A servo motor's rear shield carries the floating shaft bearing and the encoder. From its joint with the 140 mm square housing, counted rearward, it centres in a 126 mm bore 10 mm deep; holds a 52 mm bearing from -5 to 10 mm that must slide under 150 N from a wave spring 3.5 mm high; and seats a cover of 65 mm bore at 18 mm with three M4 screws on an 80 mm circle at 15, 135 and 255 degrees. At 23 mm an encoder spring plate takes two M3 screws at (±28.5, 0), with other heads 3 mm forward of it, within 22 mm radius. Eight M6 screws at (±62.3, ±35.5) and (±35.5, ±62.3) and a 4 mm dowel at (64.5, 20) join it to the housing, M10 screws pass at (±58.3, ±58.3), the bearing load is 370 N, the joints must meet IP65, and 3,000 are made yearly.

Thin walls, a hub and two registers at 3,000 a year suit die casting in A380, with the fits and joint faces turned afterwards. The bearing pocket is bored to 52 mm, so the ring can slide, and ends at 13.5 mm, which leaves the spring its 3.5 mm. An O-ring groove round the middle of the ring keeps it from creeping.

The hub's wall is about 4 mm, tied to the rim by six ribs. Three cast bosses give the cover screws 12 mm of blind thread. The front register runs 0.1 mm under its bore and the rear one likewise, each with an O-ring groove.

The rear ring is hollow to 50 mm across, which clears the encoder's screw heads at 22 mm radius. The 6 mm plate has hollowed corners for the M10 screws.

The part in FreeCAD (millimetres):

```python
"""Rear shield."""

import FreeCAD as App
import Part
from FreeCAD import Vector
from math import cos, radians, sin, tan

REGISTER_PLAY = 0.1
LEAD_IN = 0.5
DIE_STOCK = 0.7
BLEND = 1
PITCH = {2.5: 0.45, 3: 0.5, 4: 0.7, 6: 1, 12: 1.75}
CLEARANCE = {2.5: 2.9, 3: 3.4, 4: 4.5, 6: 6.6}
GROOVE = {2: (2.7, 1.55), 1.5: (2.1, 1.15)}  # width and depth for an O-ring's cord
GROOVE_FROM_TIP = 1.5
FRAME = 140
FLANGE_T = 18
TIE_FAR = 62.3
TIE_NEAR = 35.5
REGISTER_H = 8
DOWEL_XY = (64.5, 20)
DOWEL_CLEARANCE = 4.2
SHIELD_DOWEL = 3
HOUSING_L = 218
HOLLOW_AT, HOLLOW_R = 47, 10
REAR_BORE_D = 126
SHIELD_AT = FLANGE_T + HOUSING_L
SHIELD_T, DRUM_D, DRUM_H = 6, 130, 18
SHIELD_RIM_D, SHIELD_WALL, SHIELD_RIB_T = 118, 4.5, 3
SHIELD_HUB_D, SHIELD_HUB_H, SHIELD_HOLE_D = 60, 7, 38
COVER_PCD = 80
COVER_RIB_D = 9
COVER_RIBS = 3
COVER_RIB_ANGLE = 135
COVER_BORE_D = 65
COVER_REGISTER_H = 5
SHIELD_RING_D = 50
COVER_THREAD = 12
REAR_BEARING, REAR_BEARING_AT = (25, 52, 15), 231
WAVE_H = 3.5
POCKET_AT = REAR_BEARING_AT + REAR_BEARING[2] + WAVE_H
CREEP_RING_AT, CREEP_GROOVE_DEPTH = REAR_BEARING_AT + REAR_BEARING[2] / 2, 1.3  # an O-ring keeps the floating ring from creeping
EAR_PCD = 57
EAR_THREAD = 6.5


def slope(angle):
    return tan(radians(angle))


def polar(radius, angle):
    return radius * cos(radians(angle)), radius * sin(radians(angle))


def circle_of(diameter, count, start=0):
    return [polar(diameter / 2, start + k * 360 / count) for k in range(count)]


def turned(points, angle):
    """The corners, turned about the origin."""
    c, s = polar(1, angle)
    return [(x * c - y * s, x * s + y * c, *rest) for x, y, *rest in points]


def fourfold(eighth):
    """A square-symmetric outline from its corners between 0 and 45 degrees."""
    quarter = eighth + [(y, x, *rest) for x, y, *rest in reversed(eighth) if x != y]
    return [corner for k in range(4) for corner in turned(quarter, 90 * k)]


TIE_HOLES = fourfold([(TIE_FAR, TIE_NEAR)])
COVER_HOLES = circle_of(COVER_PCD, COVER_RIBS, COVER_RIB_ANGLE)
EAR_HOLES = circle_of(EAR_PCD, 2)


def outline(points, z=0):
    """A closed wire through corners (x, y), or (x, y, radius) where they are rounded."""
    corners = [Vector(p[0], p[1], z) for p in points]
    count = len(points)
    starts, ends, arcs = [], [], []
    for i, corner in enumerate(corners):
        if len(points[i]) < 3:
            starts.append(corner)
            ends.append(corner)
            arcs.append(None)
            continue
        radius = points[i][2]
        back = (corners[i - 1] - corner).normalize()
        ahead = (corners[(i + 1) % count] - corner).normalize()
        half = back.getAngle(ahead) / 2
        start = corner + back * (radius / tan(half))
        end = corner + ahead * (radius / tan(half))
        middle = corner + (back + ahead).normalize() * (radius / sin(half) - radius)
        starts.append(start)
        ends.append(end)
        arcs.append(Part.Arc(start, middle, end).toShape())
    edges = []
    for i in range(count):
        if arcs[i]:
            edges.append(arcs[i])
        edges.append(Part.LineSegment(ends[i], starts[(i + 1) % count]).toShape())
    return Part.Wire(edges)


def revolved(points):
    """The solid of a half section through corners (radius, z)."""
    section = Part.Face(outline(points).rotated(Vector(0, 0, 0), Vector(1, 0, 0), 90))
    return section.revolve(Vector(0, 0, 0), Vector(0, 0, 1), 360)


def drill_depth(size, thread):
    return thread + 2 * PITCH[size]


def holes(top, spots, diameter, depth):
    """Plain holes, down from the height of their top."""
    return [Part.makeCylinder(diameter / 2, depth, Vector(x, y, top - depth)) for x, y in spots]


def tapped_holes(top, spots, size, thread):
    """Blind tapped holes, down from the height of their top."""
    return holes(top, spots, size, thread) + holes(top, spots, size - PITCH[size], drill_depth(size, thread))


def groove_span(root, tip, cord):
    """Where the O-ring groove of a register begins and ends, seen from the root."""
    way = 1 if tip > root else -1
    return tip - way * (GROOVE_FROM_TIP + GROOVE[cord][0]), tip - way * GROOVE_FROM_TIP


def register(bore_d, root, tip, cord):
    """Corners (radius, z) of a register with its O-ring groove and lead-in, from root to tip."""
    r, floor = (bore_d - REGISTER_PLAY) / 2, bore_d / 2 - GROOVE[cord][1]
    near, far = groove_span(root, tip, cord)
    way = 1 if tip > root else -1
    return [(r, root), (r, near), (floor, near), (floor, far), (r, far), (r, tip - way * LEAD_IN), (r - LEAD_IN, tip)]


def shield_outline(inset, z):
    """The plate's outline, drawn in by the draft."""
    far, near = FRAME / 2 - inset, HOLLOW_AT - inset
    return outline(fourfold([(far, near, 2 - inset), (near, near, HOLLOW_R + inset)]), z)


SHIELD_POCKET = [
    (REAR_BEARING[1] / 2 + LEAD_IN, -SHIELD_HUB_H), (REAR_BEARING[1] / 2, LEAD_IN - SHIELD_HUB_H),
    (REAR_BEARING[1] / 2, POCKET_AT - SHIELD_AT)]
SHIELD_RING_H = DRUM_H + COVER_REGISTER_H
SHIELD_SEAT_D = COVER_PCD + COVER_RIB_D + 3


def shield_casting():
    """The shield as it leaves the die, which parts at the plate's front face."""
    s, draft, web = DIE_STOCK, slope(2), DRUM_H - SHIELD_WALL
    plate = Part.makeLoft([shield_outline(0, -s), shield_outline((SHIELD_T + s) * draft, SHIELD_T)], True, True)
    casting = plate.makeFillet(BLEND, [e for e in plate.Edges if e.CenterOfMass.z > SHIELD_T - 0.01])
    # Drum, with the cover's seat and register on its back and the housing's register in front
    drum = revolved([(0, -REGISTER_H - s), (REAR_BORE_D / 2 + s, -REGISTER_H - s), (REAR_BORE_D / 2 + s + REGISTER_H * draft, -s),
                     (DRUM_D / 2 + 0.2, SHIELD_T), (DRUM_D / 2 - 0.2, DRUM_H, 1), (SHIELD_SEAT_D / 2, DRUM_H),
                     (SHIELD_SEAT_D / 2 - s, DRUM_H + s), (COVER_BORE_D / 2 + s + 0.2, DRUM_H + s),
                     (COVER_BORE_D / 2 + s, SHIELD_RING_H + s), (0, SHIELD_RING_H + s)])
    casting = casting.fuse(drum).removeSplitter()
    # Hollow front round the bearing hub
    deep = web + REGISTER_H + s
    casting = casting.cut(revolved([
        (0, -REGISTER_H - s), (SHIELD_RIM_D / 2, -REGISTER_H - s), (SHIELD_RIM_D / 2 - deep * draft, web, 2),
        (SHIELD_HUB_D / 2 + deep * draft, web, 2), (SHIELD_HUB_D / 2, -SHIELD_HUB_H - s),
        (0, -SHIELD_HUB_H - s)]))
    # Six ribs, and three bosses for the cover's screws
    rib_l, rib_h = (SHIELD_RIM_D - SHIELD_HUB_D) / 2 + 1, web - SHIELD_T + 3
    start, bottom = (SHIELD_RIM_D + SHIELD_HUB_D) / 4 - rib_l / 2, SHIELD_T - 2
    narrow, wide = SHIELD_RIB_T / 2, SHIELD_RIB_T / 2 + rib_h * draft
    profile = Part.makePolygon([
        Vector(start, -narrow, bottom), Vector(start, narrow, bottom),
        Vector(start, wide, bottom + rib_h), Vector(start, -wide, bottom + rib_h),
        Vector(start, -narrow, bottom)])
    rib = Part.Face(profile).extrude(Vector(rib_l, 0, 0))
    ribs = [rib.rotated(Vector(0, 0, 0), Vector(0, 0, 1), COVER_RIB_ANGLE + k * 180 / COVER_RIBS)
            for k in range(2 * COVER_RIBS)]
    casting = casting.multiFuse(ribs).removeSplitter()
    bosses = [Part.makeCone(4, 4 + web * draft, web, Vector(x, y, 1)) for x, y in COVER_HOLES]
    casting = casting.multiFuse(bosses).removeSplitter()
    # Cored bearing pocket, shaft hole and room for the spring plate
    seat_r, floor = REAR_BEARING[1] / 2 - s, POCKET_AT - SHIELD_AT - s
    casting = casting.cut(revolved([
        (0, -SHIELD_HUB_H - s), (seat_r, -SHIELD_HUB_H - s), (seat_r - 0.6, floor), (SHIELD_HOLE_D / 2, floor),
        (SHIELD_HOLE_D / 2 + 0.4, DRUM_H - 1), (SHIELD_RING_D / 2 - 0.5, DRUM_H - 1, 1),
        (SHIELD_RING_D / 2, SHIELD_RING_H + s), (0, SHIELD_RING_H + s)]))
    return casting.removeSplitter()


s = 2 * DIE_STOCK
shield = shield_casting()
# Joint face, register, hub and bearing pocket
shield = shield.cut(revolved([
    (FRAME, -REGISTER_H - s), (FRAME, 0), *register(REAR_BORE_D, 0, -REGISTER_H, 2),
    (SHIELD_RIM_D / 2 - 2, -REGISTER_H), (SHIELD_RIM_D / 2 - 2, -SHIELD_HUB_H), *SHIELD_POCKET,
    (0, POCKET_AT - SHIELD_AT), (0, -REGISTER_H - s)]))
creep_groove_w = GROOVE[1.5][0]
shield = shield.cut(Part.makeCylinder(
    REAR_BEARING[1] / 2 + CREEP_GROOVE_DEPTH, creep_groove_w,
    Vector(0, 0, CREEP_RING_AT - SHIELD_AT - creep_groove_w / 2)))
# Seat and register of the cover
shield = shield.cut(revolved([
    (SHIELD_SEAT_D / 2, SHIELD_RING_H + s), (SHIELD_SEAT_D / 2, DRUM_H),
    *register(COVER_BORE_D, DRUM_H, SHIELD_RING_H, 1.5), (0, SHIELD_RING_H), (0, SHIELD_RING_H + s)]))
shield = shield.removeSplitter()
drilled = holes(SHIELD_T, TIE_HOLES, CLEARANCE[6], SHIELD_T)
drilled += holes(SHIELD_DOWEL, [DOWEL_XY], DOWEL_CLEARANCE, SHIELD_DOWEL)
drilled += tapped_holes(DRUM_H, COVER_HOLES, 4, COVER_THREAD)
drilled += tapped_holes(SHIELD_RING_H, EAR_HOLES, 3, EAR_THREAD)
for hole in drilled:
    shield = shield.cut(hole)

result = shield.removeSplitter()
Part.show(result)
```
